A toy robot's forearm hangs on a two-part cup that turns about the elbow through 67° and stays where a hand puts it. This part is the half at z > 0. The origin is the elbow's centre, z its axis, and the hand lies 140 mm away toward −x. The upper arm fits inside. It has a 9.4 mm bore along z, with a face at z = 16 that carries an O-ring of 9 mm bore and 2 mm section. The other half, at z < 0, brings a 2.6 mm screw along the axis. Two forearm bosses, up to 8.15 mm thick at z = 5 and widening outward by up to 1°, pass along z at (3, 23.5) and (−9, 22.5). A wire leaves toward −x beside them. A 10 N push on the hand at the stop gives 1.4 N m, half of it for this part. Need: 100,000 a year.

Friction must hold the pose and two bosses must pass the moment; the rest is a 1.8 mm ABS shell, moulded in orange.

An 8.9 mm pin turns in the upper arm's bore. Round it a 13 mm seat stands at z = 17.6. That leaves 1.6 mm for the 2 mm O-ring, so the central screw always squeezes it by 20%, however hard it is tightened. From z = 14 outward the pin is cored to a 1.8 mm wall. The seat needs a wider core: round a plain 5.4 mm one it would stay 3.8 mm thick and nearly 6 mm deep, twice the shell, and sink in the orange face. So the core opens to 9.4 mm from z = 19.4 outward, which leaves 1.8 mm round it and under it.

The bosses are 12 mm apart, so 0.7 N m puts about 58 N on each. Holes in the bare skin would tear. I give each boss a closed sleeve from z = 5 outward, with an 8.3 mm bore, a 1.5 mm wall and 1° of draft, and tie the two with a 3 mm rib. They carry the force into the cup. The strength at the stop is to be tested.

The open rim clears the upper arm as it swings, and a slot beside the sleeves passes the wire.

The part in CadQuery (millimetres):

```python
"""Collar boss half."""

import math
import cadquery as cq

WALL, DRAFT, RIB_DRAFT = 1.8, 1.5, 0.6
LEAD_IN = 0.4  # chamfer of bores, spigots and shaft ends
SECTIONS = 30  # of a loft, evenly spaced
FAR = 90  # beyond any shell
SCREWS = {2.6: (2.1, 2.9, 5.4, 5.6, 5.2, 3.0, 8)}
SPIGOT_HIGH = 1.2
PILOT_SLENDER = 11.3
FOREARM_X = 27  # its axis lies this far outside the elbow's
RING_GAP = 1.6
ELBOW_PIN, ELBOW_FACE = 9, 16
COLLAR = (((-16, -21.5, 21, 21, 21, 2.1), (2, -21.5, 24, 24, 24, 2.1), (15, -21.5, 19, 23.8, 23.8, 2.1, -0.12),
           (30, -18, 13.5, 20, 20, 2.1, -0.12)), (0, 16))
COLLAR_RIM = (((-30, -14.5), (6, -7.5)), ((8.5, -6), (13.5, 1), (19, 10), (32, 19)), ((32, -20), (-30, -20)))
COLLAR_TAB = (9.5, 9.5, 6, 9)
FOREARM_SCREWS = ((-3.5, -3), (-4.5, 9))
COLLAR_HOLE = 8.3
COLLAR_HOLE_LOW = 5
SLEEVE_WALL, SLEEVE_TIE, SLEEVE_DRAFT = 1.5, 3, 1  # the sleeves round those holes, and the rib between them
SLEEVE_LAND, SLEEVE_LAND_HIGH = (-16, -7, 20, 30), 13


def mix(a, b, t):
    return [u + (v - u) * t for u, v in zip(a, b)]


def profile(rows, ends):
    """Evenly spaced rows, with the corners rounded. An end is open (0), or closed by a lip of that width."""
    rows = [(*r, 0)[:7] for r in rows]

    def closing(r, lip):
        across, back, front = (min(lip, 0.85 * size) for size in ((r[2] - r[1]) / 2, r[3], r[4]))
        return [(r[0], r[1] + across, r[2] - across, r[3] - back, r[4] - front, *r[5:])] if lip else []

    rows = closing(rows[0], ends[0]) + rows + closing(rows[-1], ends[1])
    knots = [rows[0], *(mix(a, b, 0.5) for a, b in zip(rows[1:-2], rows[2:-1])), rows[-1]]
    fine = [mix(mix(a, r, k / 40), mix(r, b, k / 40), k / 40) for a, r, b in zip(knots, rows[1:], knots[1:]) for k in range(40)] + [rows[-1]]
    run = [0]
    for a, b in zip(fine, fine[1:]):
        run.append(run[-1] + math.hypot(b[0] - a[0], math.dist(a[1:5], b[1:5]) / 2))
    even = []
    for k in range(SECTIONS):
        s = run[-1] * k / SECTIONS
        i = max(n for n, length in enumerate(run) if length <= s)
        even.append(mix(fine[i], fine[i + 1], (s - run[i]) / (run[i + 1] - run[i])))
    return even + [rows[-1]]


def sections(rows, ends, inset):
    """The curves across the half, inset from its outside, and leaning in from the parting by the draft."""
    rows, lean, steps = profile(rows, ends), math.tan(math.radians(DRAFT)), 14
    first, last = rows[0][0], rows[-1][0]
    grid = []
    for y, x0, x1, _, front, full, egg in rows:
        ring = []
        for k in range(steps + 1):
            c, s = math.cos(k * math.pi / steps), math.sin(k * math.pi / steps) * (k < steps)
            r = (abs(c) ** full + s ** full) ** (-1 / full)
            z = front * s * r * (1 + egg * c * r)
            ring.append(cq.Vector((x0 + x1) / 2 + ((x1 - x0) / 2 - lean * z) * c * r, y + lean * z * (first + last - 2 * y) / (last - first), z))
        grid.append(ring)
    curves = []
    for i, ring in enumerate(grid):
        points, way = [], (i == len(grid) - 1) - (i == 0)
        for k, p in enumerate(ring):
            on, off = (grid[min(i + 1, len(grid) - 1)][k] - p), (p - grid[max(i - 1, 0)][k])
            along = on + off if way else on.normalized() * off.Length + off.normalized() * on.Length
            around = ring[k + 1] - ring[k - 1] if 0 < k < steps else cq.Vector(0, 0, -1 if k else 1)
            closed = way and ends[way > 0]
            q = p - (cq.Vector(0, way, 0) if closed else along.cross(around).normalized()) * inset
            if way:
                q = cq.Vector(q.x, rows[i][0] + way * (inset * (-1 if closed else 0.3) - lean * q.z), q.z)
            points.append(q)
        rises = [points[1] - points[0], points[-2] - points[-1]]
        tangents = [cq.Vector(0.15 * v.x, v.y if way else 0.15 * v.y, v.z) * sign for v, sign in zip(rises, (1, -1))]
        curves.append(cq.Edge.makeSpline(points, tangents=tangents, parameters=list(range(steps + 1)), scale=False))
    return curves


def solid(faces):
    return cq.Workplane(obj=cq.Solid.makeSolid(cq.Shell.makeShell(faces)).fix())


def body(shape, inset=0.0):
    """The solid inside one half of shape = (rows, ends)."""
    wires = [cq.Wire.assembleEdges([curve, cq.Edge.makeLine(curve.endPoint(), curve.startPoint())]) for curve in sections(*shape, inset)]
    # The skin is the largest face of the loft; flat faces close it at the parting and the ends
    skin = max(cq.Solid.makeLoft(wires).Faces(), key=lambda f: f.Area())
    edges = sorted(skin.Edges(), key=lambda e: abs(e.positionAt(0.5).z))
    sills = [cq.Edge.makeLine(e.startPoint(), e.endPoint()) for e in edges[2:]]
    loops = [[e, sill] for e, sill in zip(edges[2:], sills)] + [[*edges[:2], *sills]]
    return solid([skin, *(cq.Face.makeFromWires(cq.Wire.assembleEdges(loop)) for loop in loops)])


def grown(outline, by):
    """The outline that lies further out by so much."""
    points = [cq.Vector(*p, 0) for run in outline for p in run]
    turn = math.copysign(1, sum(a.cross(b).z for a, b in zip(points, points[1:] + points[:1])))
    moved = []
    for before, p, after in zip(points[-1:] + points, points, points[1:] + points[:1]):
        a, b = ((v - u).normalized().cross(cq.Vector(0, 0, turn)) for u, v in ((before, p), (p, after)))
        moved.append((p + (a + b) * (by / (1 + a.dot(b)))).toTuple()[:2])
    return [[moved.pop(0) for _ in run] for run in outline]


def wire(outline, z=0.0):
    runs, edges = [[cq.Vector(*p, z) for p in run] for run in outline], []
    for run, after in zip(runs, runs[1:] + runs[:1]):
        if len(run) > 3:
            edges.append(cq.Edge.makeSpline(run))
        elif len(run) == 3:
            edges.append(cq.Edge.makeThreePointArc(*run))
        else:
            edges.append(cq.Edge.makeLine(*run))
        edges.append(cq.Edge.makeLine(run[-1], after[0]))
    return cq.Wire.assembleEdges(edges)


def rectangle(x, y, wide, high, radius):
    """The outline of a rectangle with rounded corners, each as the three points of its arc."""
    runs = []
    for n, (i, k) in enumerate(((-1, -1), (1, -1), (1, 1), (-1, 1))):
        cx, cy = x + i * (wide / 2 - radius), y + k * (high / 2 - radius)
        angles = [math.radians(180 + 90 * n + a) for a in (0, 45, 90)]
        runs.append([(cx + radius * math.cos(a), cy + radius * math.sin(a)) for a in angles])
    return runs


def prism(outline, z0, z1, grow=0):
    """An outline at z0 carried to z1, opening by its draft."""
    far = grown(outline, (z1 - z0) * math.tan(math.radians(grow)))
    return cq.Workplane(obj=cq.Solid.makeLoft([wire(outline, z0), wire(far, z1)], True))


def spun(x, y, z, *points):
    """Points (radius, distance above z) revolved about the line along z through (x, y)."""
    plane = cq.Plane(origin=(x, y, z), xDir=(0.6, 0.8, 0), normal=(0.8, -0.6, 0))
    return cq.Workplane(plane).polyline(points).close().revolve(360, (0, 0), (0, 1))


def post(x, y, z0, z1, d, grow=RIB_DRAFT):
    """A boss or cored hole along z: d across at z0, opening by its draft toward z1."""
    high = z1 - z0
    return spun(x, y, z0, (0, 0), (d / 2, 0), (d / 2 + high * math.tan(math.radians(grow)), high), (0, high))


def nosed(x, y, z0, z1, d, grow=RIB_DRAFT):
    """A post whose end at z0 is chamfered."""
    r, high = d / 2, z1 - z0
    return spun(x, y, z0, (0, 0), (r - LEAD_IN, 0), (r, LEAD_IN), (r + high * math.tan(math.radians(grow)), high), (0, high))


def slab(x0, x1, y0, y1, z0, z1, grow=RIB_DRAFT):
    """A rib or pocket along z: that rectangle at z0, opening by its draft toward z1."""
    (x0, x1), (y0, y1), g = sorted((x0, x1)), sorted((y0, y1)), (z1 - z0) * math.tan(math.radians(grow))
    near, far = ([(x0 - e, y0 - e, z), (x1 + e, y0 - e, z), (x1 + e, y1 + e, z), (x0 - e, y1 + e, z)] for e, z in ((0, z0), (g, z1)))
    sides = [[near[k - 1], near[k], far[k], far[k - 1]] for k in range(4)]
    return solid([cq.Face.makeFromWires(cq.Wire.makePolygon([cq.Vector(*p) for p in corners], close=True)) for corners in (near, far, *sides)])


def height(room, x, y):
    """The z at which a half body's skin lies over (x, y)."""
    line = cq.Edge.makeLine(cq.Vector(x, y, 1), cq.Vector(x, y, FAR))
    return max(v.Z for v in line.intersect(room.val()).Vertices())


def pilot_hole(x, y, z0, z1):
    """For a screw, from a boss's face at z0 to the wall at z1."""
    pilot, clear, *_ = SCREWS[2.6]
    lean, mouth = math.tan(math.radians(RIB_DRAFT)), pilot / 2 + 0.05
    deep = min(z1 - z0, PILOT_SLENDER * pilot)
    return spun(x, y, z0, (0, -0.1), (clear / 2 + 0.15 * lean, -0.1), (clear / 2, 0.05),
                (mouth, LEAD_IN), (mouth - (deep - LEAD_IN) * lean, deep), (0, deep))


COLLAR_BOSSES = [(-y, x + FOREARM_X) for x, y in FOREARM_SCREWS]


def collar_holes():
    """The sleeves' bores, and a land that ends the second sleeve short of a feather edge."""
    land = slab(*SLEEVE_LAND, SLEEVE_LAND_HIGH, 40, SLEEVE_DRAFT)
    return [land, *(post(x, y, COLLAR_HOLE_LOW, 40, COLLAR_HOLE, SLEEVE_DRAFT) for x, y in COLLAR_BOSSES)]


def collar_sleeves():
    """Two closed sleeves, tied by a rib, carry the forearm's bosses and pass its moment into the cup.."""
    (ax, ay), (bx, by) = COLLAR_BOSSES
    sleeves = slab(ax, bx, (ay + by - SLEEVE_TIE) / 2, (ay + by + SLEEVE_TIE) / 2, COLLAR_HOLE_LOW, 40, SLEEVE_DRAFT)
    for x, y in COLLAR_BOSSES:
        sleeves = sleeves.union(post(x, y, COLLAR_HOLE_LOW, 40, COLLAR_HOLE + 2 * SLEEVE_WALL, SLEEVE_DRAFT))
    return sleeves


def collar_ports():
    """The rim round the upper arm, and the way of the wires into the forearm."""
    way = slab(-25, -14.8, 13.5, 40, -1, 30).union(slab(-20, *COLLAR_BOSSES[1], 40, -1, 30))
    return [prism(COLLAR_RIM, -1, 40, RIB_DRAFT), way.cut(collar_sleeves())]


seat = ELBOW_FACE + RING_GAP
_, _, _, _, spigot, screw_seat, screw_length = SCREWS[2.6]
room = body(COLLAR, WALL)

tab = body(COLLAR, -1.4).intersect(prism(rectangle(*COLLAR_TAB, 1), -1, 65, -RIB_DRAFT - 0.2))
hollow = (
    room.cut(post(0, 0, seat, FAR, 13))
    .cut(nosed(0, 0, 11, FAR, ELBOW_PIN - 0.1))
    .cut(post(0, 0, -1, 12, 5.6))
    .cut(collar_sleeves())
)
half = body(COLLAR).union(tab).cut(hollow)

# Spigot and pilot hole
half = half.union(nosed(0, 0, -SPIGOT_HIGH, 0.5, spigot, 0))
half = half.cut(pilot_hole(0, 0, -SPIGOT_HIGH, max(height(room, 0, 0) - 1, screw_length - screw_seat + 0.6)))

# The pin's core widens behind the O-ring's seat, to leave that no thicker than the shell
core = [post(0, 0, 14, 30, 5.4), post(0, 0, seat + WALL, 30, 13 - 2 * WALL)]
for hole in collar_holes() + core + collar_ports():
    half = half.cut(hole)

result = half
```
